Please design the front, top and back of the base of a desktop robot bust; two flat end plates, 1.9 mm thick, close its sides. We build ten a year. Take the desk under the neck's axis as datum, y to the rear.

- Base plate: 240 mm wide, y -113 to 105, underside at z 4. The front feet are centred at y -100.
- Deck: 210.4 × 126.4 mm, centred at y 19, top at z 118.6. It stays open to the shoulders, but no wire may fall past its edge.
- The chest stands at z 120 and reaches y -56.
- Back panel: 208 × 76 mm, centred at z 74. Its fittings pass through 184 × 60 mm, and its M3 screws lie on 196 × 52 mm.
- A warm power supply lies inside the back, x -97 to 97, z 7 to 33, with live terminals near x -82.

It needs an M4 earth point. Visitors see the front and top, where no fixings may show.

One sheet of aluminium 5052-H32, 1.9 mm thick, makes all three faces with two bends. Laser cutting and a brake need no special tools at ten a year, and the visible front edge is a clean 2 mm inside radius, not a seam.

The foot of the front is at y -118, to enclose the base plate and the feet. The chest needs only y -56, so the front slopes back to y -74 at the top. The back is upright at y 108, so the panel lies flat on it.

The top opening is 212 × 128 mm, which leaves 0.8 mm round the deck. Behind, a 184 × 60 mm window passes the fittings. Four 4.2 mm holes take clinch nuts for the panel, and a 4.5 mm hole takes the earth stud.

Fifty-seven vents of 4.5 mm face the supply. They run from x -45 to 81, clear of the live terminals. The lower edge hangs 2 mm above the desk.

CAD program (CadQuery, mm):

```python
"""Plinth hood. Front, top and back in one sheet."""

import math
import cadquery as cq

SIDES = (1, -1)
CLEAR = {2: 2.4, 3: 3.4, 4: 4.5, 5: 5.5}  # clearance holes
PLINTH_W, PLINTH_H, PLINTH_T = 245, 120, 1.9
PLINTH_BACK, PLINTH_BROW, PLINTH_TOE = 108, -74, -118  # y of the back, and of the front's top and foot
PLINTH_LIFT = 2  # above the desk
PLINTH_BEND = 2
WELL, WELL_CORNER = (212, -45, 83), 2  # opening for the shoulders: width, front, back
PANEL_Z = 74
WINDOW = (184, 60)
PANEL_SCREW_PITCH = (196, 52)
CLINCH_HOLE = 4.2
PANEL_SCREWS = [(s * PANEL_SCREW_PITCH[0] / 2, PANEL_Z + v * PANEL_SCREW_PITCH[1] / 2) for s in SIDES for v in SIDES]
HOOD_EARTH_AT = (-111, 96)
BACK_VENTS, BACK_VENT_GRID = (4.5, 7), ((18, 22), 19, 3)  # diameter and pitch; middle, columns and rows: clear of the mains end


def plinth_outline(inset=0.0):
    """Side view, from the foot of the front over the top to the foot of the back."""
    lean = (PLINTH_BROW - PLINTH_TOE) / (PLINTH_H - PLINTH_LIFT)
    front = lambda z: PLINTH_TOE + lean * (z - PLINTH_LIFT) + inset * math.hypot(1, lean)
    top, foot = PLINTH_H - inset, PLINTH_LIFT
    return [(front(foot), foot), (front(top), top), (PLINTH_BACK - inset, top), (PLINTH_BACK - inset, foot)]


def bend_point(centre, angle, radius):
    """Point on a bend, in the side view."""
    return (centre[0] + radius * math.cos(angle), centre[1] + radius * math.sin(angle))


outer, inner = plinth_outline(), plinth_outline(PLINTH_T)
slope = math.atan2(outer[1][1] - outer[0][1], outer[1][0] - outer[0][0])
square = (inner[0][0] - outer[0][0]) * math.cos(slope)
toe = (outer[0][0] + square * math.cos(slope), outer[0][1] + square * math.sin(slope))

# both faces of the sheet bend about the same centres
r_in, r_out = PLINTH_BEND, PLINTH_BEND + PLINTH_T
brow, rear = plinth_outline(r_out)[1:3]
a_front, a_top, a_back = slope + math.pi / 2, math.pi / 2, 0.0
a_brow, a_rear = (a_front + a_top) / 2, (a_top + a_back) / 2

hood = (
    cq.Workplane("YZ", origin=(-PLINTH_W / 2, 0, 0))
    .moveTo(*toe)
    .lineTo(*bend_point(brow, a_front, r_out))
    .threePointArc(bend_point(brow, a_brow, r_out), bend_point(brow, a_top, r_out))
    .lineTo(*bend_point(rear, a_top, r_out))
    .threePointArc(bend_point(rear, a_rear, r_out), bend_point(rear, a_back, r_out))
    .lineTo(*outer[-1])
    .lineTo(*inner[-1])
    .lineTo(*bend_point(rear, a_back, r_in))
    .threePointArc(bend_point(rear, a_rear, r_in), bend_point(rear, a_top, r_in))
    .lineTo(*bend_point(brow, a_top, r_in))
    .threePointArc(bend_point(brow, a_brow, r_in), bend_point(brow, a_front, r_in))
    .lineTo(*inner[0])
    .close()
    .extrude(PLINTH_W)
)

well = (
    cq.Workplane("XY", origin=(0, (WELL[1] + WELL[2]) / 2, PLINTH_H))
    .rect(WELL[0], WELL[2] - WELL[1])
    .extrude(-PLINTH_T)
    .edges("|Z").fillet(WELL_CORNER)
)

# the back's openings
window = (
    cq.Workplane("XZ", origin=(0, PLINTH_BACK, PANEL_Z))
    .rect(*WINDOW)
    .extrude(PLINTH_T)
    .edges("|Y").fillet(3)
)
screws = (
    cq.Workplane("XZ", origin=(0, PLINTH_BACK, 0))
    .pushPoints(PANEL_SCREWS)
    .circle(CLINCH_HOLE / 2)
    .extrude(PLINTH_T)
)
earth = (
    cq.Workplane("XZ", origin=(0, PLINTH_BACK, 0))
    .moveTo(*HOOD_EARTH_AT)
    .circle(CLEAR[4] / 2)
    .extrude(PLINTH_T)
)
(d, pitch), (middle, columns, rows) = BACK_VENTS, BACK_VENT_GRID
vents = (
    cq.Workplane("XZ", origin=(middle[0], PLINTH_BACK, middle[1]))
    .rarray(pitch, pitch, columns, rows)
    .circle(d / 2)
    .extrude(PLINTH_T)
)

result = hood.cut(well).cut(window).cut(screws).cut(earth).cut(vents)
```
